A spring balancer helps hold up a small robot's arm: a 9 mm rod pulls out of this barrel and compresses a spring inside, with up to 33 N, while the barrel swings on two pivots. From the pivot axis, the spring (16 mm outside, 1.2 mm wire) ends at 36.5 mm, a 20 mm disc on the rod travels between 7.8 and 24.5 mm and should be visible to students from the right, and the rod's flattened eye comes back to 53 mm. The pivots are 2.9 mm screws in 6 mm sleeves that bear on the barrel 15 mm either side of its centre, between ears 30.6 mm apart; the same screws hold a 23.3 mm plug that closes the rear from 3.5 mm behind the axis to 3 mm ahead. It works indoors, and 3,000 are needed yearly.

33 N is little for a closed tube: each pivot screw takes 16.5 N on about 3.3 mm of wall, under 2 MPa. ABS is enough, and moulding forms bore, spring seat and pivot pads in one piece.

The core leaves to the rear, so the bore is widest at the rear plug, 23.6 mm, and narrows to 22.7 mm at the spring's seat. The disc clears it all the way. A short spigot inside the seat centres the spring.

The rod needs guidance against tilting, so the end is drawn out into a nose. With the spigot it gives a guide 13 mm long, and it ends at 45.5 mm, clear of the rod's eye. Eight thin ribs brace the nose against the end wall.

Flat pads bring the sides out to 15 mm for the pivot sleeves. A slot from 11 to 30 mm in the right side shows the disc over most of its travel. Slides form the pads, their holes and the slot.

The model, in build123d:

```python
"""Balancer barrel."""

import math
from build123d import *

DRAFT = 1
CLEAR = {1.6: 1.9, 1.7: 2, 2: 2.4, 2.2: 2.6, 2.9: 3.3, 3: 3.4}


def spot(axis, u, v, h):
    return Vector({"x": (h, u, v), "y": (u, h, v), "z": (u, v, h)}[axis])


def lean(depth, draft=DRAFT):
    """How far a drafted wall moves over that depth."""
    return abs(depth) * math.tan(math.radians(draft))


def cornered(*points):
    """An outline through corners (u, v) or (u, v, radius)."""
    area = sum(a[0] * b[1] - a[1] * b[0] for a, b in zip(points, points[1:] + points[:1]))
    points = points if area > 0 else points[::-1]

    def circles(inset=0):
        found = []
        for before, corner, after in zip(points[-1:] + points[:-1], points, points[1:] + points[:1]):
            a, b = (Vector(*corner[:2]) - Vector(*before[:2])).normalized(), (Vector(*after[:2]) - Vector(*corner[:2])).normalized()
            turn = math.copysign(1, a.cross(b).Z)
            r = turn * max(corner[2] - turn * inset, 0.2) if len(corner) > 2 else 0
            centre = Vector(*corner[:2]) + Vector(-a.Y - b.Y, a.X + b.X) * ((inset + r) / (1 + a.dot(b)))
            found.append((centre.X, centre.Y, r))
        return found

    return circles


def oblong(u0, u1, v0, v1, *radius):
    return cornered((u0, v0, *radius), (u1, v0, *radius), (u1, v1, *radius), (u0, v1, *radius))


def trace(axis, outline, h, inset=0):
    """The outline at height h: for each line or arc its points, its edge and its centre."""
    circles, ways, found = outline(inset), [], []
    for (u0, v0, r0), (u1, v1, r1) in zip(circles, circles[1:] + circles[:1]):
        ways.append(math.atan2(v1 - v0, u1 - u0) - math.asin((r1 - r0) / math.hypot(u1 - u0, v1 - v0)))
    on = lambda c, way: spot(axis, c[0] + c[2] * math.sin(way), c[1] - c[2] * math.cos(way), h)
    for circle, following, come, go in zip(circles, circles[1:] + circles[:1], ways[-1:] + ways[:-1], ways):
        if circle[2]:
            middle = come + (go - come) % math.copysign(math.tau, circle[2]) / 2
            points = on(circle, come), on(circle, middle), on(circle, go)
            found.append((points, Edge.make_three_point_arc(*points), spot(axis, *circle[:2], 0)))
        points = on(circle, go), on(following, go)
        found.append((points, Edge.make_line(*points), None))
    return found


def sketch(axis, outline, h=0, inset=0):
    return Face(Wire([edge for _, edge, _ in trace(axis, outline, h, inset)]))


def tiers(axis, outline, *levels):
    """The outline extruded through levels (h, inset): drafted walls, facets and crowns."""
    rings = [trace(axis, outline, *level) for level in levels]
    faces = [sketch(axis, outline, *levels[0]), sketch(axis, outline, *levels[-1])]
    for low, high in zip(rings, rings[1:]):
        for (a, edge_a, centre_a), (b, edge_b, centre_b) in zip(low, high):
            if centre_a is None:
                faces.append(Face(Wire.make_polygon([*a, *b[::-1]])))
            elif (centre_a - centre_b).length < 1e-6:
                first, second = (p - centre_a for p in a[:2])
                up = spot(axis, 0, 0, 1)
                half = (first - up * first.dot(up)).get_signed_angle(second - up * second.dot(up), up)
                faces.append(Face.revolve(Edge.make_line(a[0], b[0]), 2 * abs(half), Axis(centre_a, up * math.copysign(1, half))))
            else:
                faces.append(Face.make_surface_from_curves(edge_a, edge_b))
    return Solid(Shell(faces))


def slab(axis, outline, h0, h1, draft=0, inset=0):
    """The outline extruded from h0 to h1; a positive draft narrows it toward h1."""
    if not draft:
        return Solid.extrude(sketch(axis, outline, h0, inset), spot(axis, 0, 0, h1 - h0))
    return tiers(axis, outline, (h0, inset), (h1, inset + lean(h1 - h0, draft)))


def turned(axis, at, *profile):
    """A profile of corners (r, h) or (r, h, radius), revolved about the axis through at."""
    plane = Plane(origin=spot(axis, *at, 0), x_dir=spot(axis, 0, -1, 0), z_dir=spot(axis, 0, 0, 1))
    return Solid.revolve(plane * sketch("y", cornered(*profile)), 360, Axis(plane.origin, plane.z_dir))


def rod(axis, at, d, h0, h1, draft=0):
    """A round boss or hole, d across at h0; a positive draft narrows it toward h1."""
    return turned(axis, at, (0, h0), (d / 2, h0), (d / 2 - lean(h1 - h0, draft), h1), (0, h1))


def cut(*tools):
    add(list(tools), mode=Mode.SUBTRACT)


CAN_R, CAN_X0, CAN_X1, NOSE_X, CAN_WALL = 13.6, -3.5, 37, 45.5, 1.8
TRUNNION_Y = 15
ROD_D = 9
SPRING = {"wire": 1.2, "outer": 16, "active_coils": 5, "free_length": 38}  # 1.3 N/mm: 12 N upright, 33 N leaning forward
SPRING_SEAT = CAN_X1 - 0.5


def barrel_room():
    return turned("x", (0, 0), (0, CAN_X0 - 1), (CAN_R - CAN_WALL, CAN_X0 - 1), (CAN_R - CAN_WALL - 0.45, SPRING_SEAT), (0, SPRING_SEAT))


with BuildPart() as barrel:
    add(turned("x", (0, 0), (0, CAN_X0), (CAN_R, CAN_X0), (CAN_R - 0.45, CAN_X1 + 0.6, 0.8), (6.8, CAN_X1 + 3.2), (6.6, NOSE_X, 0.5), (0, NOSE_X)))
    rib = slab("y", cornered((CAN_X1, 6), (NOSE_X - 2.5, 6), (NOSE_X - 2.5, 6.8), (CAN_X1 + 0.7, 12.4), (CAN_X1, 12.4)), -0.6, 0.6)
    add([Rot(a, 0, 0) * rib for a in range(0, 360, 45)])
    add([slab("y", oblong(CAN_X0 + 0.2, 4.5, -4.5, 4.5, 2), s * 11, s * TRUNNION_Y, 2) for s in (1, -1)])
    cut(barrel_room())
    add(rod("x", (0, 0), SPRING["outer"] - 2 * SPRING["wire"] - 0.3, SPRING_SEAT, SPRING_SEAT - 4, DRAFT))  # spigot for the spring
    cut(rod("x", (0, 0), ROD_D + 0.2, 30, NOSE_X + 1, -0.6), rod("y", (0, 0), CLEAR[2.9], -20, 20))
    cut(slab("y", cornered((11, -2), (30, -2), (30, 0.4), (13.5, 0.4)), -20, -5))  # sight slot

result = barrel.part
```
